This is the inner half of a walking toy's right foot. It carries the drive.

- Datum: seam between the halves; distances inward, toward the other foot. y back, z from the floor.
- Gear case: 3.4 to 20.6 mm inward, y −16.4 to 39 (−21.9 at one ear), z 4.5 to 32.3. On its inner face are two 4 mm pegs, 2.5 mm long, at y −8 and 11, z 10. It carries the rear axle.
- Front wheel: 25 mm across, 5 mm wide with a 6 mm long hub, centred on the seam, at y −36, z 12.5; its 2 mm axle turns and ends 10 mm inward. The rear wheel is alike, at y 31.3, but its axle ends 20 mm inward.
- Leg: its end reaches 12 mm inward and swings 12° each way on a fixed 3 mm pin at y −10, z 33, ending at 17 mm.
- Rear link: eye to 2.8 mm, fixed 3 mm pin at y 14, z 37, ending at 6 mm.
- Outer half: 4.4 mm pilot bosses reach 1 mm over the seam at (y, z) −51.5, 23.3; −22.5, 32; 24.3, 37.8. They take 2.3 × 8 mm tapping screws with 4.4 mm heads. A 5.9 mm post reaches 3.3 mm over the seam at y 11, z 10, takes a like peg on the gear case's outer face and keeps the case in place.
- The robot's centre plane lies 40.5 mm inward.
- Robot weight 7 N. 100,000 a year.

The gear case sits wholly in this half, so it is the tray into which the foot is assembled. I injection mould it in ABS with 1 mm walls and spray it silver.

Two posts take the case's pegs in 4.1 mm holes and fix its place and angle. The shell widens to at most 31.5 mm, which leaves 9 mm to the centre plane.

The ankle pin gets an undrafted 3.02 mm seat about 5 mm deep, starting 0.3 mm behind the leg. At the worst the robot stands on this foot's front wheel alone. The link then pulls the heel up, and the ankle pin carries 7 × 50 / 24 = 14.6 N between this seat and the other half's. Even alone, this seat would bear that at about 1 MPa, which is little for ABS. The link's pin and the front axle have their own posts. The rear axle needs none, since the gear case carries it.

Screws enter here, on the side that faces the other foot. Their heads sink into 4.9 mm wells and stop 2.5 mm short of the seam. A rib ties the toe's well to the wall. Slots in the sole let both wheels through.

The part in CadQuery (millimetres):

```python
"""Right foot inner. It is drawn as the left foot's, with the seam at x = 0 and inward as -x, and mirrored at the end, so that inward is +x.
side is 1 for the outer half and -1 for this one."""

import math
import cadquery as cq

side = -1
WALL = 1
GAP = 0.2
DRAFT, SLIM = 1, 0.55  # degrees, on walls and on ribs, bosses and bores
PAST = 2  # a room runs this far past the parting
LEAD = 0.3  # lead-in at the mouth of a bore
CLEAR_D = 2.5
WELL_D = 4.9
BOSS_D = 4.4
SPIGOT = 1
SEAT = 2.5
HIP_Y, HIP_Z, LEG_LENGTH = -10, 113, 80
ANKLE_Z = HIP_Z - LEG_LENGTH
LINK_BACK, LINK_UP = 24, 4  # the rear link's pivots, from the leg's
LEG_X = 35.5
FOOT_X = 40.5
MODULE = 0.5
PINION_TEETH = 12
WHEEL_TEETH = 24
PINION_SHIFT = 0.3
WORM_D = 5
WORM_AT = 7
WORM_CENTRES = (WORM_D + MODULE * WHEEL_TEETH) / 2
STAGE_CENTRES = MODULE * ((PINION_TEETH + WHEEL_TEETH) / 2 + PINION_SHIFT)
PIN_D, PIVOT_D, PIN_SPARE = 2, 3, 0.7  # blind holes leave room for the 0.5 length tolerance of ISO 2338 pins
SIDE = "YZ"  # sketches (y, z), heights along x
PLAN = "XY"  # sketches (x, y), heights along z


def polar(centre, radius, angle):
    return centre[0] + radius * math.cos(math.radians(angle)), centre[1] + radius * math.sin(math.radians(angle))


def rect(u0, u1, v0, v1, r=0):
    return [(u0, v0, r), (u1, v0, r), (u1, v1, r), (u0, v1, r)]


def inward(points):
    """The inward normal of each edge of a polygon."""
    edges = list(zip(points, [*points[1:], points[0]]))
    hand = math.copysign(1, sum(a[0] * b[1] - b[0] * a[1] for a, b in edges))
    return [cq.Vector(a[1] - b[1], b[0] - a[0]).normalized() * hand for a, b in edges]


def inset(points, by):
    """The polygon (u, v, corner radius) with its edges moved in, all alike or each by its own amount."""
    by = by if isinstance(by, list) else [by] * len(points)
    normals, moved = inward(points), []
    for k, p in enumerate(points):
        a, b = normals[k - 1], normals[k]
        det = a.x * b.y - a.y * b.x
        if abs(det) > 1e-6:
            shift = cq.Vector((by[k - 1] * b.y - by[k] * a.y) / det, (by[k] * a.x - by[k - 1] * b.x) / det)
        else:
            shift = b * by[k]
        convex = (cq.Vector(*points[(k + 1) % len(points)][:2]) - cq.Vector(*p[:2])).dot(a) > 0
        radius = max(p[2] - (by[k - 1] + by[k]) / 2 * (1 if convex else -1), 0.3) if len(p) > 2 and p[2] else 0
        moved.append((p[0] + shift.x, p[1] + shift.y, radius))
    return moved


def outline(plane, points, height=0):
    """A closed wire of lines and corner arcs, at a height over the plane."""
    spots = [cq.Vector(p[0], p[1]) for p in points]
    ways = [((spots[k - 1] - s).normalized(), (spots[(k + 1) % len(spots)] - s).normalized()) for k, s in enumerate(spots)]
    halves = [a.getAngle(b) / 2 for a, b in ways]
    legs = [p[2] / math.tan(h) if len(p) > 2 else 0 for p, h in zip(points, halves)]
    room = [0.96 * (spots[k] - spots[k - 1]).Length / max(legs[k] + legs[k - 1], 1e-9) for k in range(len(spots))]
    legs = [leg * min(1, room[k], room[(k + 1) % len(spots)]) for k, leg in enumerate(legs)]
    first = spots[-1] + ways[-1][1] * legs[-1]
    wire = cq.Workplane(plane).workplane(offset=height).moveTo(first.x, first.y)
    for s, (a, b), leg, half in zip(spots, ways, legs, halves):
        start, end = s + a * leg, s + b * leg
        wire = wire.lineTo(start.x, start.y)
        if leg:
            crown = s + (a + b).normalized() * (leg * (1 - math.sin(half)) / math.cos(half))
            wire = wire.threePointArc((crown.x, crown.y), (end.x, end.y))
    return wire.close().val()


def pad(points, start, end, draft=DRAFT, wall=0, edge=0):
    """The outline drawn from start to end, narrowing by the draft; edge rounds its far end. With wall: the room inside it."""
    way, slope = math.copysign(1, end - start), math.tan(math.radians(draft))
    heights = (start - way * PAST, end - way * wall) if wall else (start, end)
    wires = [outline(SIDE, inset(points, wall + slope * way * (h - start)), h) for h in heights]
    solid = cq.Workplane(obj=cq.Solid.makeLoft(wires, True))
    if edge > wall:
        solid = solid.faces("<X").edges().fillet(edge - wall)
    return solid


def lofted(plane, rows, wall=0, ends=(1, 1), seam=None):
    """A solid through rows of (height, outline). With wall: the room inside it, closed (1) or open (0) at each end,
    and open along the edge that lies on the seam (0: u = 0, 1: v = 0)."""
    wires, way = [], math.copysign(1, rows[-1][0] - rows[0][0])
    for k, (height, points) in enumerate(rows):
        if wall:
            (h0, before), (h1, after) = rows[max(k - 1, 0)], rows[min(k + 1, len(rows) - 1)]
            lift = way * (wall if ends[0] else -PAST) if k == 0 else -way * (wall if ends[1] else -PAST) if k == len(rows) - 1 else 0
            by = []
            for i, normal in enumerate(inward(points)):
                j = (i + 1) % len(points)
                slope = sum(normal.dot(cq.Vector(*after[n][:2]) - cq.Vector(*before[n][:2])) for n in (i, j)) / 2 / (h1 - h0)
                on_seam = seam is not None and points[i][seam] == points[j][seam] == 0
                by.append(-PAST if on_seam else wall * math.hypot(1, slope) + slope * lift)
            height, points = height + lift, inset(points, by)
        wires.append(outline(plane, points, height))
    return cq.Workplane(obj=cq.Solid.makeLoft(wires, True))


def along(at, start, end):
    """The place of a round feature that runs along x from start toward end."""
    return cq.Location(cq.Plane((start, *at), (0, 1, 0), (math.copysign(1, end - start), 0, 0)))


def peg(at, d, start, end, draft=DRAFT):
    """A round post or hole, d across at start and narrowing toward its end (widening with a negative draft)."""
    length = abs(end - start)
    cone = cq.Solid.makeCone(d / 2, d / 2 - length * math.tan(math.radians(draft)), length)
    return cq.Workplane(obj=cone.moved(along(at, start, end)))


def hole(at, d, start, end):
    return cq.Workplane(obj=cq.Solid.makeCylinder(d / 2, abs(end - start)).moved(along(at, start, end)))


def cored(at, mouth, end, mouth_d, end_d):
    """A hole with a lead-in at its mouth."""
    length = abs(end - mouth)
    points = [(0, -0.2), (mouth_d / 2 + LEAD + 0.2, -0.2), (mouth_d / 2, LEAD), (end_d / 2, length), (0, length)]
    turned = cq.Workplane("XZ").polyline(points).close().revolve(360, (0, 0, 0), (0, 1, 0))
    return cq.Workplane(obj=turned.val().moved(along(at, mouth, end)))


def taper(length, draft=SLIM):
    """How much a diameter changes over that length."""
    return 2 * abs(length) * math.tan(math.radians(draft))


def bore(at, d, mouth, end):
    """A cored hole, d across at its end and drafted toward its mouth."""
    return cored(at, mouth, end, d + taper(mouth - end), d)


def pin_hole(at, d, mouth, end):
    """It has no draft, so that a pin stands or runs true in it."""
    return cored(at, mouth, end, d, d)


RUNNING_BORE = PIN_D + GAP
WHEEL_D = 25
HUB_HALF = 3

SOLE_Z, FOOT_DECK_Z, INSTEP_Z, AXLE_Z, IDLE_AXLE_Y = 2.2, 20.5, 38, WHEEL_D / 2, -36
FOOT_PLAN = [(0, -57), (23, -55, 8), (30, -30, 40), (31.5, 8, 80), (26, 48, 14), (0, 51)]
TOE_RIDGE = [(0, -56, 26, 42.5), (2.5, -55.6, 25.7, 41), (7, -53.6, 24.8, 35.5), (12.5, -49, 22.5, 27)]  # x, its front, height at the front and at the back
ANKLE, HEEL_PIVOT = (HIP_Y, ANKLE_Z), (HIP_Y + LINK_BACK, ANKLE_Z + LINK_UP)
TONGUE_HALF, LINK_EYE_HALF = 7, 2.8
FOOT_SCREWS, HEEL_RING = [(-51.5, 23.3), (-22.5, 32), (24.3, 37.8)], (HEEL_PIVOT[0] + 1.5, 39.4)
CASE_X, CASE_HALF, CASE_MOTOR = -12, 8.6, (12, 15.6)
LAST_DROP = CASE_MOTOR[1] + WORM_CENTRES - STAGE_CENTRES * math.sin(math.radians(21)) - AXLE_Z
FOOT_TRAIN = [polar(polar(CASE_MOTOR, WORM_AT, 0), WORM_CENTRES, 90)]
for angle in (-21, -math.degrees(math.asin(LAST_DROP / STAGE_CENTRES))):
    FOOT_TRAIN.append(polar(FOOT_TRAIN[-1], STAGE_CENTRES, angle))
DRIVE_AXLE, IDLE_AXLE = FOOT_TRAIN[2], (IDLE_AXLE_Y, AXLE_Z)
CASE_PEGS = [(-8, 10), (11, 10)]
CASE_PEG_D = 4
ANKLE_PIN, HEEL_PIN = -17, -6  # inner end


def foot_skin(wall=0):
    plan = [(side * p[0], *p[1:]) for p in FOOT_PLAN]
    ankle = [(-29, 8), (46, 8), (44, 29, 8), (26, 35.5, 30), (2, INSTEP_Z, 30), (-27, INSTEP_Z, 5)]
    fender = [(-36, 9), (22, 9), (20, 22, 4), (-6, 28.5, 60), (-32, 30, 5)]
    instep = [(-48, 10), (-21.5, 10), (-21.5, 37.4), (-36, 37.4, 1), (-41, 30, 1), (-47, 24)]
    toe_cap = [(-56.7, 11), (-42, 11), (-42, 28), (-56.2, 27.3, 1)]
    toe_ridge = [(side * x, [(y, 15), (y + 0.5, low), (-37, high), (-33.6, high), (-33.6, 15)]) for x, y, low, high in TOE_RIDGE]
    tower = [(7, 14), (49, 14), (47.5, 31, 4), (29, 38, 6), (25, 44.5, 3), (9.5, 44.5, 3)]
    deck = [(-60, SOLE_Z), (55, SOLE_Z), (55, FOOT_DECK_Z + 1), (-60, FOOT_DECK_Z)]
    return (
        lofted(PLAN, [(z, plan) for z in (-5, 30)], wall, seam=0)
        .intersect(pad(deck, 0, side * 40, 0.7, wall))
        .faces(">Z")
        .edges()
        .filter(lambda e: side * e.Center().x > 0.1)
        .fillet(3.2 - wall)
        .union(pad(ankle, 0, side * 23, 1.2, wall, 3))
        .union(pad(fender, 0, side * 24.5, 2, wall, 2.6))
        .union(pad(instep, 0, side * 13.5, 2, wall))
        .union(pad(toe_cap, 0, side * 7, 5.5, wall))
        .union(lofted(SIDE, toe_ridge, wall, ends=(0, 1)))
        .union(pad(tower, 0, side * 10, 3, wall, 2))
        .union(pad(rect(-54, 47, 0.8, 9, 1), 0, side * 7.5, 1, wall))  # keel
    )


def foot_body():
    tongue = [(0, 49.5), (4, 48.6), (7.5, 46), (10, 41)]
    rows = [(side * x, [(-37.6 + x / 5, 35), (-35.2 + x / 12, top), (-33.3 - x / 40, top), (-33.3 - x / 40, 35)]) for x, top in tongue]
    ring = peg(HEEL_RING, 5, side * 9.5, side * 10.5, 5).cut(peg(HEEL_RING, 3, side * 10, side * 11, -5))
    body = foot_skin().union(lofted(SIDE, rows)).union(ring)
    for s in FOOT_SCREWS:
        body = body.cut(peg(s, WELL_D, side * SEAT, side * 35, -SLIM))
    return body


def foot_room():
    leg = LEG_X - FOOT_X + side * (TONGUE_HALF + 0.3)  # where the leg's tongue ends
    seat = CASE_X + side * (CASE_HALF + 0.1)
    room = foot_skin(WALL)
    for y, _ in (DRIVE_AXLE, IDLE_AXLE):  # wheel slots
        room = room.union(pad(rect(y - 11, y + 11, -3, 7), -side * PAST, side * 3.2))
    room = room.union(pad(rect(HIP_Y - 11, HIP_Y + 8, 30, 50), -side * PAST, leg))
    room = room.union(pad(rect(HEEL_PIVOT[0] - 8, HEEL_PIVOT[0] + 6.2, 33, 50), -side * PAST, side * (LINK_EYE_HALF + 0.3)))

    pivots = [(ANKLE, leg, ANKLE_PIN, 6), (HEEL_PIVOT, side * (LINK_EYE_HALF + 0.3), HEEL_PIN, 8)]
    for (y, z), x, first, lift in pivots:  # each seat is cored on past its pin, down to the wall
        points = [(y - 2.8, z - 2.8, 2.7), (y + 2.8, z - 2.8, 2.7), (y + 2, z + lift), (y - 2, z + lift)]
        room = room.cut(
            pad(points, x, side * 24, -SLIM)
            .cut(pin_hole((y, z), PIVOT_D + 0.02, x, first + side * PIN_SPARE / 2))
            .cut(peg((y, z), PIVOT_D - 0.7, x, side * 25, SLIM))
        )

    face = side * (HUB_HALF + 0.3)
    room = room.cut(
        peg(IDLE_AXLE, 4.2, face, side * 34, -SLIM)
        .cut(bore(IDLE_AXLE, RUNNING_BORE, face, side * 10.3))
        .cut(peg(IDLE_AXLE, PIN_D, face, side * 35, SLIM))
    )

    for s in CASE_PEGS:
        room = room.cut(peg(s, CASE_PEG_D + 1.9, seat, side * 34, -SLIM).cut(peg(s, CASE_PEG_D + 0.1, seat, side * 35, SLIM)))
    for s in CASE_PEGS:
        room = room.union(pin_hole(s, CASE_PEG_D + 0.1, seat, seat + side * 3))

    y, z = FOOT_SCREWS[0]
    room = room.cut(pad(rect(-57, y, z - 2, z + 5), 0, -34, -SLIM))  # it ties the toe's boss to the wall
    for s in FOOT_SCREWS:
        room = room.cut(peg(s, WELL_D + 2 * WALL, 0, side * 35, -SLIM))
    for s in FOOT_SCREWS:
        socket = pin_hole(s, BOSS_D + 2 * GAP, 0, side * SPIGOT).union(hole(s, CLEAR_D, 0, side * (SEAT + 0.5)))
        room = room.union(socket)
    return room


part = foot_body().cut(foot_room())

result = part.mirror("YZ")
```
